We need the two front uprights of a glazed robot frame, 40 a year. Each closes a welded rectangle with a bottom and a top tube, both stainless and 80 mm square outside. The corners meet at 45°, and the rectangle is 1,810 mm high outside.

Two 6 mm side panes lie on the post's outer side face, one above the other, and part 610 mm above the post's lower end. Their M5 screws enter 65 mm behind the frame's front face, at 155, 555, 655, 1,155, 1,255 and 1,655 mm above the post's lower end. They are undone for service.

When the robot stops hard, each post takes 25 N sideways at its top, which may move 0.1 mm at most. Take both ends as held rigidly. The frame is wiped with wet cloths every shift. Left and right should be the same piece.

Sideways stiffness and the wet cloths decide the material. I take 80 x 80 x 3 tube in stainless 304, which welds to its neighbours. Over the 1,650 mm inside length, 25 N moves its top by FL³/12EI = 0.05 mm. The same tube in aluminium would move 0.15 mm, and it can't be welded to stainless.

The tube is sawn with a 45° mitre at each end, 1,810 mm long on the outer side. That closes the corners without caps.

A 3 mm wall holds fewer than four turns of an M5 thread, too few for screws that are undone often. So the six pane holes are 7 mm, for blind rivet nuts. They lie symmetrically about the post's middle, so the same piece turned end for end serves the other side.

The model, in CadQuery:

```python
"""Front post, drawn lying along x with its middle at the origin.

As the left post, its lower end is at x = -905, its outer side faces -y and its front faces -z.
"""

import cadquery as cq

TUBE, TUBE_WALL, TUBE_R = 80, 3, 5
BASE_Z = 90  # underside of the sills
RIVET_NUT = {5: (7, 5, 12), 6: (9, 6, 15)}  # blind rivet nuts for tube: hole, and the depths at which the thread starts and ends
FRAME_TOP = 1900
PANE_SCREW_IN = 15
PANE_SCREW_PITCH = 500
SPLIT_SCREW_Z = 350


def box_tube(length, size=TUBE, wall=TUBE_WALL, radius=TUBE_R):
    """A square tube along x with mitred ends, its long side at -y."""
    inner = size - 2 * wall
    bore = cq.Workplane("XY").box(length + 2, inner, inner).edges("|X").fillet(radius - wall)
    a, b, c = length / 2 + 1, length / 2 - size - 1, size / 2 + 1
    mitre = cq.Workplane("XY").polyline([(-a, -c), (a, -c), (b, c), (-b, c)]).close().extrude(size, both=True)
    return cq.Workplane("XY").box(length, size, size).edges("|X").fillet(radius).cut(bore).intersect(mitre)


PANE_SCREW_X = [k * PANE_SCREW_PITCH for k in (-1.5, -0.5, 0.5, 1.5)] + [-SPLIT_SCREW_Z, SPLIT_SCREW_Z]
SIDE_PANE_SCREWS = [(x, TUBE / 2 - PANE_SCREW_IN) for x in PANE_SCREW_X]

post = (
    box_tube(FRAME_TOP - BASE_Z)
    .copyWorkplane(cq.Workplane("XZ", origin=(0, -TUBE / 2, 0)))
    .pushPoints(SIDE_PANE_SCREWS)
    .hole(RIVET_NUT[5][0], 2 * TUBE_WALL)
)

result = post
```
